Crews pull a drone's two lower batteries out on this part: 185 x 120 mm together, 40 N, held by straps up to 18 mm wide. It works by hand, in dust, and comes right out.

Datum is the drone's upright centre line, y toward the open end. Two guide bars stand 135 mm apart, from y -70 to 80, with facing grooves 5.3 mm deep and 2.3 high. Stops at the closed end stand at y -100. Two lock plungers with M6 threads go at (±71.5, 108). Each has an 8 mm hexagon above and a 10 mm nut below.

When the drone's arms are folded, two of them hang beyond the open end and leave 155.4 mm between them. The drawer must still come out, locks and all. Packs vary, so the straps need many places. Three hundred a year.

The grooves want a thin, straight edge, so the drawer is a flat plate: 2 mm phenolic laminate with carbon cloth, routed. It has 0.3 mm of play in the groove's height. At 145 mm wide it runs 5 mm deep on each side, with 0.3 mm to spare.

From the stops at y -100 it is 210 mm long in the middle, and 215 over the ears. Two ears at the rear carry the plungers in 6.2 mm holes and reach out to x ±76.3. The nuts under them reach ±76.5, if a flat is turned outward. Between the folded arms that leaves 1.2 mm a side, or 0.9 when the drawer sits to one side.

Straps pass through 74 slots, 20 x 3 mm, in five rows at 41 mm. Across a line of slots 110 mm of plate remain. With 40 N spread over the 135 mm span, it bends at 675 N mm / 73 mm³ = 9 MPa. A 16 x 7 slot near the rear edge takes a fingertip; 7 mm is too narrow for a whole finger.

CAD program (CadQuery, mm):

```python
"""Drawer."""

import cadquery as cq

PLATE_T = 2
STRAP_SLOT_W = 3
BAY_L = 210
BAY_W = 135
DRAWER_W, DRAWER_FRONT, DRAWER_R = BAY_W + 10, -100, 3  # runs 5 deep in each guide
DRAWER_SLOT_L, DRAWER_ROWS = 20, [-77 + 41 * k for k in range(5)]
DRAWER_COLUMNS = [9.5 + 8 * k for k in range(8)]
FINGER_SLOT, FINGER_Y = (16, 7), 103.5
PLUNGER_FLATS = 8
LOCK_AT = [(side * (BAY_W + PLUNGER_FLATS) / 2, 108) for side in (1, -1)]
LOCK_EAR, LOCK_EAR_R, LOCK_EAR_TAPER = 7, 4.8, 12
LOCK_SEAT = 6.2


def outline(*corners):
    """A plate through corners (x, y, radius)."""
    plate = cq.Workplane("XY").polyline([(x, y) for x, y, _ in corners]).close().extrude(PLATE_T)
    for x, y, radius in corners:
        plate = plate.edges(cq.selectors.NearestToPointSelector((x, y, PLATE_T / 2))).fillet(radius)
    return plate


DRAWER_SLOTS = [(side * x, y) for y in DRAWER_ROWS for side in (1, -1) for x in DRAWER_COLUMNS[0 if y in (DRAWER_ROWS[0], DRAWER_ROWS[-1]) else 1:]]

(x, y), rear = LOCK_AT[0], DRAWER_FRONT + BAY_L
side = [(DRAWER_W / 2, DRAWER_FRONT, DRAWER_R), (DRAWER_W / 2, y - LOCK_EAR_R - LOCK_EAR_TAPER, LOCK_EAR_TAPER),
        (x + LOCK_EAR_R, y - LOCK_EAR_R, LOCK_EAR_TAPER), (x + LOCK_EAR_R, y + LOCK_EAR, LOCK_EAR), (x - LOCK_EAR, y + LOCK_EAR, DRAWER_R),
        (x - 2 * LOCK_EAR, rear, DRAWER_R)]
drawer = outline(*side, *[(-x, y, r) for x, y, r in side[::-1]])

cutouts = (
    cq.Workplane("XY")
    .pushPoints(DRAWER_SLOTS)
    .slot2D(DRAWER_SLOT_L, STRAP_SLOT_W, 90)
    .extrude(PLATE_T)
    .pushPoints([(0, FINGER_Y)])
    .slot2D(*FINGER_SLOT)
    .extrude(PLATE_T)
    .pushPoints(LOCK_AT)
    .circle(LOCK_SEAT / 2)
    .extrude(PLATE_T)
)

result = drawer.cut(cutouts)
```
